The driven wheels of a small toy car each need a hub that a child can fit with one screw. Distances run outward along the axle from the car's centre plane.

- Shaft: hexagon 5.2 mm across flats from 18.7 to its end at 26.0, with a 1.8 mm pilot hole 7 mm deep.
- Screw: 2.3 × 8 tapping, head 4.4 mm across.
- The body's side ends at 28.4. The shaft is reached through a 10.2 mm hole in it, which the hub must not touch.
- Tyre: soft, middle plane at 40.4, with two beads of 32.8 mm bore lying 6.9 to 8.9 mm from that plane on both sides.
- The car's other shaft has 6 mm ends with two flats 4.8 mm apart. The hub must not seat on it.
- Torque: up to 550 N·mm if one wheel takes a whole shove.
- 100,000 hubs a year, two per car.

The shaft ends inside the body, so the hub has to reach in for it. A sleeve 8.8 mm across at its tip goes in to 19 mm from the centre and clears the hole by 0.6 mm all round.

Its hexagonal socket is 7 mm deep with 0.12 mm of play. A shove presses on the flats beside the six corners. The force stands square to a flat, so its lever is half the flat's width, 1.5 mm, and each corner bears 550 / (6 × 1.5) = 61 N. The 6 mm round of the other shaft cannot enter a hexagon of 5.3 mm.

The screw pulls a 2 mm web against the shaft's end, which leaves 6 mm of thread in the pilot. A 4.7 mm recess leads the screw's head down from the outer face.

The bead seats are 33.6 mm across, so the tyre is stretched by 2.4 percent. A 35 mm band between the beads keeps it in place.

The hub is injection moulded in ABS, as a 1.4 mm domed shell with three ribs from sleeve to rim. The three dimples are decoration, and the wall follows them inside.

The model, in CadQuery:

```python
"""Rear hub. z points outward from the tyre's middle plane, which lies 40.4 mm from the car's centre plane."""

import cadquery as cq
from math import cos, degrees, radians, sqrt, tan

RIB_DRAFT = 0.6
HALF_TRACK = 40.4
HUB_R = 16.8
HUB_HALF = 8.9
HUB_CROWN = 11.9
HUB_BAND_R, HUB_BAND_HALF = 17.5, 6.8  # lies between the tyre's beads
HUB_WALL = 1.4
DIMPLE_D, DIMPLE_DEPTH, DIMPLE_CIRCLE = 9.4, 1.2, 8.8
SLEEVE_D = 8.8
RECESS_D = 4.7
HUB_WEB = 2
KEY_LENGTH = 7
SHAFT_D = 6
REAR_HEX = 5.2
KEY_PLAY = 0.12
REAR_SHAFT_HALF = 26

HUB_DOME_R = (HUB_R ** 2 + (HUB_CROWN - HUB_HALF) ** 2) / (2 * (HUB_CROWN - HUB_HALF))


def hub_dome(r, inset=0):
    """Height of the hub's domed face at radius r."""
    return HUB_CROWN - HUB_DOME_R + sqrt((HUB_DOME_R - inset) ** 2 - r * r)


def inside(r):
    return (r, hub_dome(r, HUB_WALL))


socket_floor = REAR_SHAFT_HALF - HALF_TRACK
sleeve_end, seat = socket_floor - KEY_LENGTH, socket_floor + HUB_WEB
lean, room_r = tan(radians(RIB_DRAFT)), HUB_R - 1.15
root_r, recess_r = SLEEVE_D / 2 + (HUB_HALF - sleeve_end) * lean, RECESS_D / 2 + (HUB_CROWN - seat) * lean

hub = (
    cq.Workplane("XZ")
    .moveTo(RECESS_D / 2, seat)
    .lineTo(1.25, seat)
    .lineTo(1.25, sleeve_end)
    .lineTo(SLEEVE_D / 2 - 0.4, sleeve_end)
    .lineTo(SLEEVE_D / 2, sleeve_end + 0.4)
    .lineTo(*inside(root_r))
    .threePointArc(inside(10), inside(room_r))
    .lineTo(room_r + 0.2, -HUB_HALF)
    .lineTo(HUB_R, -HUB_HALF)
    .lineTo(HUB_R, -HUB_BAND_HALF)
    .lineTo(HUB_BAND_R - 0.5, -HUB_BAND_HALF)
    .lineTo(HUB_BAND_R - 0.15, 0.6 - HUB_BAND_HALF)
    .lineTo(HUB_BAND_R, HUB_BAND_HALF)
    .lineTo(HUB_R, HUB_BAND_HALF)
    .lineTo(HUB_R, HUB_HALF)
    .threePointArc((10, hub_dome(10)), (recess_r, hub_dome(recess_r)))
    .close()
    .revolve(360, (0, 0), (0, 1))
)

# A dimple is a ball's imprint in the dome; the wall follows it inside
dimple_r = 1 / (2 * DIMPLE_DEPTH / (DIMPLE_D / 2) ** 2 - 1 / HUB_DOME_R)
on_dome = (
    cq.Location((0, 0, HUB_CROWN - HUB_DOME_R))
    * cq.Location((0, 0, 0), (1, 0, 0), -degrees(DIMPLE_CIRCLE / HUB_DOME_R))
    * cq.Location((0, 0, HUB_DOME_R - DIMPLE_DEPTH))
)
dimple = cq.Workplane(cq.Plane(on_dome)).workplane(offset=dimple_r).sphere(dimple_r)
bump = cq.Workplane(
    obj=cq.Solid.makeCone(2, DIMPLE_D / 2 + 0.3, 1.25, cq.Vector(0, 0, -HUB_WALL + 0.1)).moved(on_dome)
)

rib_start, rib_end = SLEEVE_D / 2 - 0.5, room_r + 0.6
rib = (
    cq.Workplane("YX", origin=(0, 0, HUB_HALF + 1.5))
    .center(-(rib_start + rib_end) / 2, 0)
    .rect(rib_end - rib_start, 1.4)
    .extrude(HUB_HALF + 1.5, taper=RIB_DRAFT)
    .intersect(cq.Workplane(origin=(0, 0, HUB_CROWN - HUB_DOME_R)).sphere(HUB_DOME_R - 1))
)

for feature in (rib, bump):
    for a in (0, 120, 240):
        hub = hub.union(feature.rotate((0, 0, 0), (0, 0, 1), a))
for a in (0, 120, 240):
    hub = hub.cut(dimple.rotate((0, 0, 0), (0, 0, 1), a))

# The keyed socket for the shaft, and its lead-in
socket_flats = REAR_HEX + KEY_PLAY + 2 * KEY_LENGTH * lean
socket = (
    cq.Workplane(origin=(0, 0, sleeve_end - 0.1))
    .polygon(6, socket_flats / cos(radians(30)))
    .extrude(KEY_LENGTH + 0.1, taper=RIB_DRAFT)
)
lead_in_r = (SHAFT_D + 0.9) / 2
lead_in = cq.Workplane(
    obj=cq.Solid.makeCone(lead_in_r, lead_in_r - 1.1, 1.1, cq.Vector(0, 0, sleeve_end - 0.1))
)

result = hub.cut(socket).cut(lead_in)
```
